On top of a drone's mast sits a satellite receiver with a built-in compass. Make its housing's lower half. Datum: the mast's axis, nose toward −y.

The mast is a 3.5 mm rod. Its top 5.5 mm has a flat, 1.25 mm from the axis, that faces 22.5° from straight aft, toward −x with z up. The compass must point at the nose every time, so neither the housing nor the module may go on turned.

The module is 18 x 18 x 5 mm and centred on the mast. Its plug is 8 mm wide and sticks out 2.5 mm at the back. A 2.5 mm lead leaves it and runs down behind the mast. A lid, 35 mm across, covers the top and takes the module's upper 1.5 mm.

Nothing magnetic, and nothing that blocks reception. Weight up there makes the mast sway. 200 a year.

Metal is out near the aerial and compass, and the inside has pockets from both ends, so I print it in PA12.

The top is 35 mm across to match the lid. Its pocket is 3.5 mm deep, which leaves the module's last 1.5 mm to the lid, and has 0.3 mm of play on each side. An extension 8.6 mm wide takes the plug and exists only at the back, so the module fits one way round. From there a 3.1 mm slot, open to the rim, lets the lead drop in sideways with its plug already on.

Underneath, a neck holds a socket 5 mm deep for the mast, 3.8 mm across. A flat in it faces the same 22.5° as the mast's, so the housing can't be fitted back to front or sideways. The play leaves room for adhesive, but it also lets the housing turn by up to 10° either way. So press the two flats together and hold them until the adhesive has set: that squares the housing to the mast.

To save weight, the outside tapers from the rim to a shallow bowl with 1 mm under the pocket, then to a neck 6.5 mm across at its foot.

CAD program (CadQuery, mm):

```python
"""Antenna dish. From its top face down, the nose toward -y. The module fits only with its plug aft, and its lead drops into the open slot."""

import cadquery as cq

ARMS = 8
ARM_STEP = 360 / ARMS
MAST_ARM = 2
MAST_D = 3.5
MAST_FLAT = 1.25
DISH_D, DISH_RIM, DISH_BOWL_D, DISH_BOWL_H, DISH_NECK_D, DISH_H, DISH_SOCKET = 35, 1, 28.6, 4.5, 6.5, 11, 5
GNSS, GNSS_PLUG, GNSS_LOW, GNSS_PLAY, GNSS_LEAD_D = (18, 18, 5), (8, 2.5, 3), -3.5, 0.3, 2.5


def bearing(k):
    return ARM_STEP * (k + 0.5)


play = GNSS_PLAY / 2
dish = (
    cq.Workplane("XZ")
    .polyline([
        (0, 0),
        (0, -DISH_H),
        (DISH_NECK_D / 2, -DISH_H),
        (DISH_NECK_D / 2 + 1.5, -DISH_BOWL_H),
        (DISH_BOWL_D / 2, -DISH_BOWL_H),
        (DISH_D / 2, -DISH_RIM),
        (DISH_D / 2, 0),
    ])
    .close()
    .revolve(360, (0, 0, 0), (0, 1, 0))
)

plug_length = GNSS[1] / 2 + GNSS_PLUG[1] + GNSS_PLAY
module = cq.Workplane("XY").rect(GNSS[0] + 2 * GNSS_PLAY, GNSS[1] + 2 * GNSS_PLAY).extrude(GNSS_LOW)
plug = (
    cq.Workplane("XY")
    .center(0, plug_length / 2)
    .rect(GNSS_PLUG[0] + 2 * GNSS_PLAY, plug_length)
    .extrude(GNSS_LOW)
)
lead = (
    cq.Workplane("XY")
    .center(0, GNSS[1] / 2 + DISH_D / 4)
    .rect(GNSS_LEAD_D + 2 * GNSS_PLAY, DISH_D / 2)
    .extrude(-DISH_H)
)

socket_plane = cq.Workplane("XY", origin=(0, 0, -DISH_H))
flat = (
    socket_plane
    .center(MAST_FLAT + play / 3 + MAST_D / 2, 0)
    .rect(MAST_D, 2 * MAST_D)
    .extrude(DISH_SOCKET)
)
socket = (
    cq.Workplane("XY", origin=(0, 0, -DISH_H))
    .circle(MAST_D / 2 + play)
    .extrude(DISH_SOCKET)
    .cut(flat)
    .rotate((0, 0, 0), (0, 0, 1), bearing(MAST_ARM))
)

result = dish.cut(module.union(plug)).cut(lead).cut(socket)
```
